Design the housing that holds one sprung drive wheel's slide to a robot frame. Datum: floor under the axle; x along travel, y outward from the machine's centre line, z up.

It bolts to a wall face at y 84, with M6 threads at x ±63, z 130 and 205. Two upright 12 mm rods at x ±40, y 117 guide a carriage 108 x 28 that moves between z 36 and 126; their lower ends are 7.9 mm spigots. Rod ends must seat at z 33, and the rods must stay parallel. Two M6 screws at x ±21, y 117 press the springs down from above with up to 235 N; hard knocks push the top up with 400 N more. Motor leads with a 20 mm grommet leave upward at x 0, y 106.

The wheel's back is at y 134 and needs the side open. The base plate's cut-out ends at x ±79. A sheet hood over the tyre, up to z 160, begins at y 133. The tyre brings 260 N up and 182 N sideways at y 156. Wet dirt gets in. 1600 a year, for left and right.

The rods need two stiff shelves one above the other, joined to a bolted back. One 3 mm S235 blank, laser-cut and folded, gives all of that: back, two ends, top and bottom, open toward the wheel. The top shelf hangs on its fold alone: 635 N, 33 mm from the wall, over 142 mm of width gives 98 MPa.

It is 154 long and reaches y 132, which clears the wheel by 2 and the hood by 1. It is symmetrical about x = 0, so turned round it serves the other side.

Folding is too coarse for parallel rods. Their holes, 8 mm below and 12.03 above, are drilled and reamed after bending, in a jig whose bushes stand in line.

The worst pull on the back comes with a hard knock, which makes the tyre's 260 N 660: 660 x 72 + 182 x 167.5 = 78.0 N m. Over the 75 mm between screw rows that is about 570 N a screw with the side load, little for M6. The top shelf has 8.7 mm holes for pressed M6 nuts, because 3 mm holds too few threads for adjusting screws. Powder coating keeps off the wet. The rod and nut holes are plugged for it, as 0.06 mm a side would leave 11.91 for the 12 mm rods.

The part in CadQuery (millimetres):

```python
"""Suspension box."""

import cadquery as cq

SIDES = (1, -1)  # ahead of the axle, behind it
CLEAR = {3: 3.4, 4: 4.5, 5: 5.5, 6: 6.6}  # clearance holes, ISO 273 medium
CLINCH = {3: (4.2, 6.3, 1.5), 4: (5.4, 7.9, 2), 5: (6.4, 8.7, 2), 6: (8.7, 11, 4)}  # self-clinching nuts: hole, body, height
WALL_T, WALL_Y = 3, 81  # thickness and inner face
BOX_GROMMET = (20, 24)
BOX_T, BOX_HALF, BOX_Y, BOX_Z = 3, 77, (WALL_Y + WALL_T, 132), (30, 228)
BOX_SCREWS = [(s * 63, z) for s in SIDES for z in (130, 205)]
ROD_X = 40
ROD_Y = 117
ROD_D = 12
SPIGOT_D = 8
ROD_HOLE = ROD_D + 0.03
LEAD_Y = 106
PRELOAD_X = 21


def bent(length, width, height, bends, openings, t):
    """A sheet bent to a channel with its back on y = 0, with an inner radius of one thickness."""
    return (
        cq.Workplane("XY")
        .box(length, width, height, centered=(True, False, False))
        .edges(bends)
        .fillet(2 * t)
        .faces(openings)
        .shell(-t)
    )


t, (back, edge), (low, high) = BOX_T, BOX_Y, BOX_Z

ends = bent(2 * BOX_HALF, edge - back, high - low - 4 * t, "|Z and <Y", ">Y or <Z or >Z", t)
shelves = bent(2 * (BOX_HALF - 2 * t), edge - back, high - low, "|X and <Y", ">Y or <X or >X", t)

# the end flanges run on beside the shelves, 3 off their edges
flanges = (
    cq.Workplane("XY", origin=(0, back + 3 * t, low + t / 2))
    .rarray(2 * BOX_HALF - t, 1, 2, 1)
    .box(t, edge - back - 3 * t, high - low - t, centered=(True, False, False))
)

box = (
    ends.translate((0, back, low + 2 * t))
    .union(shelves.translate((0, back, low)))
    .union(flanges)
)

box = (
    box.copyWorkplane(cq.Workplane("XZ", origin=(0, back, 0)))
    .pushPoints(BOX_SCREWS)
    .hole(CLEAR[6], t)
)
for u, z, d in ((ROD_X, low + t, SPIGOT_D), (ROD_X, high, ROD_HOLE), (PRELOAD_X, high, CLINCH[6][0])):
    box = (
        box.copyWorkplane(cq.Workplane("XY", origin=(0, 0, z)))
        .pushPoints([(s * u, ROD_Y) for s in SIDES])
        .hole(d, t)
    )
box = (
    box.copyWorkplane(cq.Workplane("XY", origin=(0, 0, high)))
    .pushPoints([(0, LEAD_Y)])
    .hole(BOX_GROMMET[0], t)
)

result = box
```
